- Joins the poles of two neighbouring battery cells in series.
- Datum: midway between the poles, on their top faces; x runs from pole to pole.
- Poles: aluminium, 16 mm across, at x = ±25.55. The link is laser welded to both, and the welder must be able to find each pole's centre.
- A thin sensing wire is welded to its top, 7 mm to one side of a pole's axis.
- Other live strips begin at x = ±64.
- Current: 100 A at most.
- The cells swell and shrink in use, so the distance between the poles changes slightly. The welds must not take that strain.
- It works inside a closed battery case, with cells at 5 to 40 °C.
- Price matters: 31,200 are needed a year.

At 31,200 a year a progressive die pays, and it cuts, pierces and forms the link in one pass. Aluminium 1350 conducts well, costs less than copper and welds directly to the aluminium poles, so there are no bolts.

The strip is 24 x 2 mm. Between the poles, where it carries the whole current, that makes 100 A / 48 mm² = 2.1 A/mm². The width also covers the whole of a 16 mm pole, with 4 mm over on each side. The laser weld must stay over the pole, between the sighting hole and the sensing wire. The ends run 3 mm past the poles, for a total length of 73.1 mm.

In the middle the strip rises 4 mm in a hump. When the cells move, the hump opens or closes a little. A flat strip would pass that movement straight into the welds. Each end stays flat for about 6 mm past its pole before the hump begins.

A 4 mm hole over each pole lets the welder sight its centre. The corners are cut off by 2 mm.

CAD program (CadQuery, mm):

```python
"""Cell link."""

import math

import cadquery as cq

CELL = (50, 160, 116)
CELL_PAD = (1.1, 154, 110)  # silicone foam between two cells, squeezed from 1.5 to 1.1
CELL_PITCH = CELL[0] + CELL_PAD[0]
LINK_W = 24
LINK_T = 2
LINK_CORNER = 2

pitch = CELL_PITCH

end = pitch / 2 + 11
rise = 4
shift = LINK_T * math.tan(math.atan2(rise, 11 - 4) / 2)  # of the upper face's corners at all four bends, outwards
line = [(-end, 0), (-11, 0), (-4, rise), (4, rise), (11, 0), (end, 0)]
far = [
    (end, LINK_T),
    (11 + shift, LINK_T),
    (4 + shift, rise + LINK_T),
    (-4 - shift, rise + LINK_T),
    (-11 - shift, LINK_T),
    (-end, LINK_T),
]

strap = cq.Workplane("XZ").polyline(line + far).close().extrude(LINK_W / 2, both=True)

# the outsides of the bends, then the insides
strap = (
    strap.edges("|Y")
    .filter(lambda e: abs(e.Center().x) < 12 and not 1 < e.Center().z < 5)
    .fillet(2 * LINK_T)
)
strap = (
    strap.edges("|Y")
    .filter(lambda e: abs(e.Center().x) < 12 and 1 < e.Center().z < 5)
    .fillet(LINK_T)
)
strap = strap.edges("|Z").chamfer(LINK_CORNER)

# the welder sights the pole through these
holes = cq.Workplane("XY").pushPoints([(-pitch / 2, 0), (pitch / 2, 0)]).circle(4 / 2).extrude(LINK_T)

result = strap.cut(holes)
```
